Front door of a 280 x 250 mm outdoor electrical box.

Datum: centre of the outer face; depth runs towards the box.

- It covers the full 280 x 250 mm. The box's flat front lies 20 mm deep, and the door may not touch it.
- A foam bead, 12.6 mm wide, sits on the inner face, centred 16 mm inside the outline. It pushes back with about 60 N spread round the loop.
- The left edge hangs on two pins, 51 mm above and below centre, 4.45 mm inside the outline and 10 mm deep. A flat hinge strap lies against the inside of that edge at each pin.
- A lock with an M22 neck, 19.7 mm across its upright flats, sits 87.5 mm right of centre and holds the door with 30 N.
- Rain and sun. Mass matters: the whole box is lifted by one person.
- 4,000 a year.

A flat sheet would bow between lock and corners under the bead's 60 N, so the door is a tray. Its edges are 18 mm deep, which leaves 2 mm to the box. On three sides they end in a return flange that reaches 7.5 mm inwards and stiffens the edge. It stays 2.2 mm clear of the bead. The hinge edge has no return.

This lets the sheet stay at 0.8 mm DC01 and the door stay light. It is laser-cut and folded, and the corners are then welded shut, with the return flanges meeting in mitres.

Without a drain, rain that gets in through the 2 mm gap would stand up to 6.7 mm deep in the bottom edge, behind the return, and in time rust it. So the bottom edge has two 5 mm holes, midway in its depth and 100 mm either side of centre. They lie outside the bead and let no rain into the box.

The lock hole is 22.5 mm round with flats 20.2 mm apart. The flats keep the lock from turning with its key, and the 0.5 mm of play leaves room for a powder coat.

The part in build123d (millimetres):

```python
"""Door. A tray with its face on y = 0; the hinge edge has no return flange."""

from build123d import *

WIDTH = 280
HEIGHT = 250
SHEET, BEND = 0.8, 1
FOLD = BEND + SHEET
DOOR_DEPTH = 18
DOOR_RETURN = 7.5
CORNER_GAP = 0.2
PUNCH_SLIT = (8, 0.3)
LOCK_X = 87.5
LOCK_HOLE, LOCK_HOLE_FLATS = 22.5, 20.2  # the usual quarter-turn cut-out
DRAIN_HOLE, DRAIN_PITCH = 5, 200


def door_edge(half):
    """Middle line of the door's return flange and edge."""
    back, edge = DOOR_DEPTH - SHEET / 2, half - SHEET / 2
    return [(back, half - DOOR_RETURN), (back, edge), (SHEET / 2, edge)]


def opposite(line):
    return [(a, -b) for a, b in reversed(line)]


DOOR_UPRIGHT_LINE = door_edge(HEIGHT / 2) + opposite(door_edge(HEIGHT / 2))
DOOR_LEVEL_LINE = door_edge(WIDTH / 2) + opposite([(DOOR_DEPTH, (WIDTH - SHEET) / 2), door_edge(WIDTH / 2)[-1]])


def folded(line, thickness, radius):
    """Section of a sheet that is folded along a middle line."""
    with BuildSketch() as section:
        with BuildLine():
            FilletPolyline(*line, radius=radius + thickness / 2)
        trace(line_width=thickness)
    return section.sketch


def two_flats(diameter, flats):
    with BuildSketch() as outline:
        Circle(diameter / 2)
        Rectangle(2 * diameter, flats, mode=Mode.INTERSECT)
    return outline.sketch


x, z = WIDTH / 2, HEIGHT / 2
with BuildPart() as door:
    with BuildSketch(Plane.YZ):
        add(folded(DOOR_UPRIGHT_LINE, SHEET, BEND))
    extrude(amount=x - FOLD, both=True)
    with BuildSketch(Plane.YX):
        add(folded(DOOR_LEVEL_LINE, SHEET, BEND))
    extrude(amount=z - FOLD, both=True)
    with BuildSketch(Plane.XZ.offset(-FOLD)):  # the edges run on into the welded corners
        with GridLocations(0, HEIGHT - SHEET, 1, 2):
            Rectangle(WIDTH, SHEET)
        with GridLocations(WIDTH - SHEET, 0, 2, 1):
            Rectangle(SHEET, HEIGHT - 2 * (SHEET + CORNER_GAP))
    extrude(amount=2 * FOLD - DOOR_DEPTH)
    with BuildSketch(Plane.XZ.offset(-DOOR_DEPTH)):  # mitre seams of the return flanges
        with Locations((x - BEND, z - BEND)):
            Rectangle(2 * DOOR_RETURN, CORNER_GAP, rotation=45, align=(Align.MAX, Align.CENTER))
        mirror(about=Plane.XZ)
    extrude(amount=SHEET, mode=Mode.SUBTRACT)
    for end in (-1, 1):  # slits for a short punch, welded shut with the corners
        with Locations(Location((x - SHEET, SHEET, end * z), (0, 0, -45))):
            Box(2 * SHEET, PUNCH_SLIT[1], 2 * PUNCH_SLIT[0], mode=Mode.SUBTRACT)
    with BuildSketch(Plane.XZ):
        with Locations((LOCK_X, 0)):
            add(two_flats(LOCK_HOLE, LOCK_HOLE_FLATS), rotation=90)
    extrude(amount=-SHEET, mode=Mode.SUBTRACT)
    with BuildSketch(Plane.XY.offset(-z)):  # the bottom edge drains behind its return flange
        with Locations((0, DOOR_DEPTH / 2)):
            with GridLocations(DRAIN_PITCH, 0, 2, 1):
                Circle(DRAIN_HOLE / 2)
    extrude(amount=SHEET, mode=Mode.SUBTRACT)

result = door.part
```
